This arm carries the right drive wheel of a 3.3 kg robot vacuum and houses its gears. 50,000 a year. Datum: x outward from the robot's middle, y forward, z above the floor; places are (y, z), arm up.

- Pivot: 4 mm pin at (54, 21), in cheeks facing each other at x 95.7 and 123.1.
- Wheel: 66 mm tyre at (-3, 33), x 103 to 120, hollow from x 111 outboard, to radius 28, round an 11 mm hub. Axle bearing 8 x 16 x 5, x 113 to 118.
- Gears: x 120 to 132.8, under a lid at x 133. Tip radii: 13.6 on the axle, 12.4 on 2 mm pins at (13.6, 35.6) and (28.4, 38).
- Motor: 24.4 mm, at (43.2, 40.3), inboard of x 121; 6 mm boss, M2 threads 17 apart.
- Spring: 11 N rearward at (46, 61), x 127.5.
- Stops: up at (-10.9, 46.7), face rising forward at 30 degrees, x 125.6 to 129.4; down after 26 degrees, upright face at y 24.5, z 57, x 120.6 to 123.2. The lower one is on the robot's upper shell; with that off, the arm drops 27 degrees, on to a cover with its top at z 12.

Loads: 40 N up at the tyre, 0.6 N m of drive.

Arm and gear case are one piece, so the gear centres stay true while the arm swings. Glass-filled nylon keeps it stiff. It is moulded as an open box along the axle, with 1.6 mm walls and a 1.8 mm floor.

Round the axle the floor steps 3 mm inboard, into the wheel's hollow, to take the axle gear and bring the bearing within the tyre's width. The bearing is pressed in, and three heat-staked lugs hold it.

The pivot boss is 26.8 mm long, with 0.3 mm of play at each cheek, to keep the arm in its place along the pin. It grips the pin over its outer 6.8 mm only; the rest is relieved, so that grip and the pin's seats in both cheeks resist leaning, not the boss's length. A cored brace, 6 mm high with 1.5 mm walls, runs round the motor and ties the boss to the case.

With 40 N at the tyre, the upper stop sees (40 × 57 - 11 × 40)/43 = 43 N. Driving backward at 0.6 N m, the floor also pushes the tyre rearward with 0.6/0.033 = 18 N, 21 mm below the pivot, which adds 18 × 21/43 = 9 N. The case's wall takes these 52 N. A horn of 3 mm radius meets the lower stop, and a 3 mm peg with a rib below it takes the spring.

The model, in CadQuery:

```python
"""Right arm. X and Y here are the brief's y and z, and Z is the brief's x, from the same origin."""

import math
import cadquery as cq

DRAFT = 0.5  # on upright walls
SKIN = 2  # thickness of the cover under the arm
THIN_COVE = 0.8
RIB_COVE = 0.6
GEAR_COVE = 0.5  # in the gear cases, where gears and screws' heads leave no more room
PILOT = {2: 1.6, 2.2: 1.75, 2.6: 2.05, 2.9: 2.3}  # cored holes for the tapping screws
CLEAR = {2: 2.2, 2.2: 2.5, 2.5: 2.8, 2.6: 2.9, 2.9: 3.3}
BOSS_D = {2: 4.6, 2.2: 5, 2.6: 5.8, 2.9: 6.2}
PRESS, MOST_PRESS = 0.008, 0.08  # of moulded holes, as a share of the diameter and in mm; a knurl or a stake backs each fit
UNDER_Z = 10
COVER_TOP = UNDER_Z + SKIN
FINE, COARSE = 0.5, 0.6  # modules
PINION_TEETH = 12
WHEEL_TEETH = 48
AXLE_TEETH = 44
FACE = 2.5
FINE_PINION = 3.2
PIN_D = 2
PIN_BOSS = 4.4
CASE_WALL, GEAR_ROOM = 1.6, 13
FINE_CENTRES = FINE * (PINION_TEETH + WHEEL_TEETH) / 2
CAN_SCREWS = 8.5
TYRE_R = 33
AXLE = (-3, TYRE_R)
PIVOT, PIVOT_D, PIVOT_BOSS, ARM_SLOPE, ARM_SWING = (54, 21), 4, 8, 9, 26
ARM_X = 121
ARM_FLOOR = 1.8
ARM_EAR_X = 131.6
ARM_LID_X = 133
SUMP_X = ARM_X - 3  # the case bulges into the wheel for the last stage
BEARING_X, PIVOT_SEAT = SUMP_X - 5, ARM_X - 5
CHEEKS, CHEEK_T = (92.5, 123.1), 3.2
SPRING_X = 127.5
SPRING_LUG = (46, 61)
SPRING_PEG = 3
LID_CUP_D = 7.4  # round the heads of the lid's screws
AXLE_ROOM = 14.2
HORN, HORN_R = (46, 65), 3  # meets the lower stop
BRACE_R, BRACE_ENDS, BRACE_H, BRACE_WALL = 12.8, (225, 308), 6, 1.5  # a cored brace from the pivot's boss round the motor


def polar(r, angle, centre=(0, 0)):
    return (centre[0] + r * math.cos(math.radians(angle)), centre[1] + r * math.sin(math.radians(angle)))


def tight(d):
    """The hole that grips a pin of that size."""
    return d - min(PRESS * d, MOST_PRESS)


def swung(point, angle):
    """Where a point of the wheel arm goes when the arm drops by that angle."""
    y, z = point[0] - PIVOT[0], point[1] - PIVOT[1]
    return polar(math.hypot(y, z), math.degrees(math.atan2(z, y)) + angle, PIVOT)


SECOND_GEAR = polar(COARSE * (PINION_TEETH + AXLE_TEETH) / 2, ARM_SLOPE, AXLE)
FIRST_GEAR = polar(FINE_CENTRES, ARM_SLOPE, SECOND_GEAR)
WHEEL_MOTOR = polar(FINE_CENTRES, ARM_SLOPE, FIRST_GEAR)
WHEEL_MOTOR_SCREWS = [polar(CAN_SCREWS, ARM_SLOPE + a, WHEEL_MOTOR) for a in (90, -90)]
ARM_PINS = [(FIRST_GEAR, 12), (SECOND_GEAR, 18)]
ARM_SCREWS = [polar(17, ARM_SLOPE + 90, SECOND_GEAR), polar(17, ARM_SLOPE - 90, SECOND_GEAR), polar(16.5, ARM_SLOPE + 65, FIRST_GEAR)]
HEEL = swung((PIVOT[0] - 8, COVER_TOP), -ARM_SWING - 1)  # keeps the arm while the upper shell is off


def level(z, centre=(0, 0)):
    return cq.Workplane("XY", origin=(*centre, z))


def discs(places, d, z0, z1, draft=0):
    """Round pieces from z0 to z1, narrowing toward z1 by the draft."""
    return level(z0).pushPoints(places).circle(d / 2).extrude(z1 - z0, taper=draft)


def wrap(circles, z, more=0):
    """The line of a band stretched round circles (centre, radius), listed anticlockwise."""
    runs = []
    for (a, ra), (b, rb) in zip(circles, [*circles[1:], circles[0]]):
        out = math.degrees(math.atan2(b[1] - a[1], b[0] - a[0]) - math.acos((ra - rb) / math.dist(a, b)))
        runs.append((polar(ra + more, out, a), polar(rb + more, out, b), out))
    line = level(z).moveTo(*runs[-1][1])
    for (centre, r), before, run in zip(circles, [runs[-1], *runs], runs):
        middle = polar(r + more, before[2] + (run[2] - before[2]) % 360 / 2, centre)
        line = line.threePointArc(middle, run[0]).lineTo(*run[1])
    return line.close()


def cove(body, piece, z, r):
    """Rounds the sharp inside corners where a piece stands on the level z."""
    foot = piece.val()
    return body.edges().filter(lambda e: abs(e.Center().z - z) < 0.01 and foot.distance(e) < 0.01).fillet(r)


def arm_room(z, more=0):
    lobes = [(AXLE, AXLE_ROOM), (FIRST_GEAR, GEAR_ROOM), (WHEEL_MOTOR, 4.3)]
    below, above = ((at, 2.6) for at in WHEEL_MOTOR_SCREWS[::-1])
    return wrap([lobes[0], lobes[1], below, lobes[2], above, lobes[1]], z, more)


def arm_brace():
    """Ties the pivot's boss to the case, so that the wheel doesn't lean or toe."""
    rear, front = (polar(BRACE_R + BRACE_WALL, a, WHEEL_MOTOR) for a in BRACE_ENDS)
    plan = [WHEEL_MOTOR, rear, polar(16, BRACE_ENDS[0] + 90, rear), polar(3, 270, PIVOT), polar(3, 0, PIVOT), front]
    core = (
        cq.Sketch()
        .face(cq.Wire.makePolygon([cq.Vector(*p) for p in plan], close=True).offset2D(-BRACE_WALL, "intersection")[0])
        .push([WHEEL_MOTOR])
        .circle(BRACE_R + BRACE_WALL, mode="s")
        .push([PIVOT])
        .circle((PIVOT_BOSS + 1) / 2, mode="s")
        .reset()
        .vertices()
        .fillet(THIN_COVE)
    )
    return (
        level(ARM_X)
        .polyline(plan)
        .close()
        .extrude(-BRACE_H, taper=DRAFT)
        .cut(discs([WHEEL_MOTOR], 2 * BRACE_R, ARM_X, ARM_X - BRACE_H, -DRAFT))
        .cut(level(ARM_X).placeSketch(core).extrude(-BRACE_H, taper=-DRAFT))
    )


def arm_case(z0, z1, draft=0):
    case = arm_room(z0, CASE_WALL).extrude(z1 - z0, taper=draft)
    return case.union(discs(ARM_SCREWS, BOSS_D[2.2] + 0.4, z0, z1, draft))


def make_right_arm():
    floor, sump_floor = ARM_X + ARM_FLOOR, SUMP_X + ARM_FLOOR
    sump = [(AXLE, AXLE_ROOM - 0.25), (SECOND_GEAR, 5)]
    foot = [FIRST_GEAR, HEEL, polar(6, 295, PIVOT), polar(5.5, 335, PIVOT), polar(5, 10, PIVOT), polar(4, 10, WHEEL_MOTOR)]

    # the plate and the case's walls
    arm = (
        arm_case(ARM_X, floor)
        .union(level(ARM_X).polyline(foot).close().extrude(ARM_FLOOR))
        .union(wrap([(polar(2, 180, WHEEL_MOTOR), 7.5), (HORN, HORN_R)], ARM_X).extrude(ARM_FLOOR))
        .union(arm_case(floor, ARM_LID_X, 1))
    )
    # a rib that runs down from the spring's peg
    rib = [((SPRING_LUG[0] - 2, SPRING_LUG[1] - 11), 0.8), ((SPRING_LUG[0] + 0.5, SPRING_LUG[1] - 0.5), 0.8)]
    arm = arm.union(wrap(rib, floor).extrude(3, taper=1))

    # room for the gears, and the sump for the last stage
    room = arm_room(ARM_LID_X).extrude(floor - ARM_LID_X, taper=1).faces("<Z").edges().fillet(GEAR_COVE)
    sump_room = wrap(sump, sump_floor).extrude(floor + GEAR_COVE - sump_floor).faces("<Z").edges().fillet(GEAR_COVE)
    arm = arm.cut(room).union(wrap(sump, SUMP_X, CASE_WALL).extrude(ARM_X - SUMP_X)).cut(sump_room)

    # the lid's screws
    arm = arm.cut(discs(ARM_SCREWS, LID_CUP_D + 0.2, ARM_LID_X, ARM_EAR_X))
    arm = arm.cut(discs(ARM_SCREWS, PILOT[2.2], ARM_LID_X, floor, DRAFT))

    # the brace and the pivot
    brace = arm_brace()
    arm = cove(arm.union(brace), brace, ARM_X, RIB_COVE)
    arm = (
        arm.union(discs([PIVOT], PIVOT_BOSS, floor, CHEEKS[0] + CHEEK_T + 0.3, 0.8))
        .cut(discs([PIVOT], tight(PIVOT_D), PIVOT_SEAT, floor))
        .cut(discs([PIVOT], PIVOT_D + 0.9, CHEEKS[0], PIVOT_SEAT, 0.8))
        .union(discs([SPRING_LUG], SPRING_PEG, floor, SPRING_X + 5, 0.5))
    )

    # the axle's bearing
    boss = discs([AXLE], 20, SUMP_X, BEARING_X - 1.2, DRAFT)
    arm = cove(arm.union(boss), boss, SUMP_X, THIN_COVE)
    arm = (
        arm.cut(discs([AXLE], tight(16), sump_floor, BEARING_X))  # seat of a 688 bearing
        .cut(discs([AXLE], tight(16) + 0.8, sump_floor, sump_floor - 0.5, 45))  # its lead-in
        .cut(discs([AXLE], 14, BEARING_X, BEARING_X - 2))
    )

    # the gears' pins
    arm = arm.union(discs([FIRST_GEAR], PIN_BOSS, floor, ARM_LID_X - FACE - FINE_PINION - 0.4, DRAFT))
    arm = arm.union(discs([SECOND_GEAR], 5, SUMP_X, ARM_LID_X - ARM_PINS[1][1] - 0.4, 1))
    for at, length in ARM_PINS:
        arm = arm.cut(discs([at], PIN_D + 0.05, ARM_LID_X + 0.9 - length, ARM_LID_X))

    # the motor
    arm = arm.cut(discs([WHEEL_MOTOR], 6.1, ARM_X, floor))
    arm = arm.cut(discs(WHEEL_MOTOR_SCREWS, CLEAR[2], ARM_X, floor))

    # three lugs, pushed with a hot tool from the mouth of the seat over the bearing's ring
    lugs = level(SUMP_X, AXLE).polarArray(8, 30, 360, 3).rect(1, 2).extrude(0.5)
    dents = level(sump_floor - 0.3, AXLE).polarArray(8.9, 30, 360, 3).rect(0.8, 2).extrude(0.3)
    return arm.union(lugs).cut(dents)


result = make_right_arm()
```
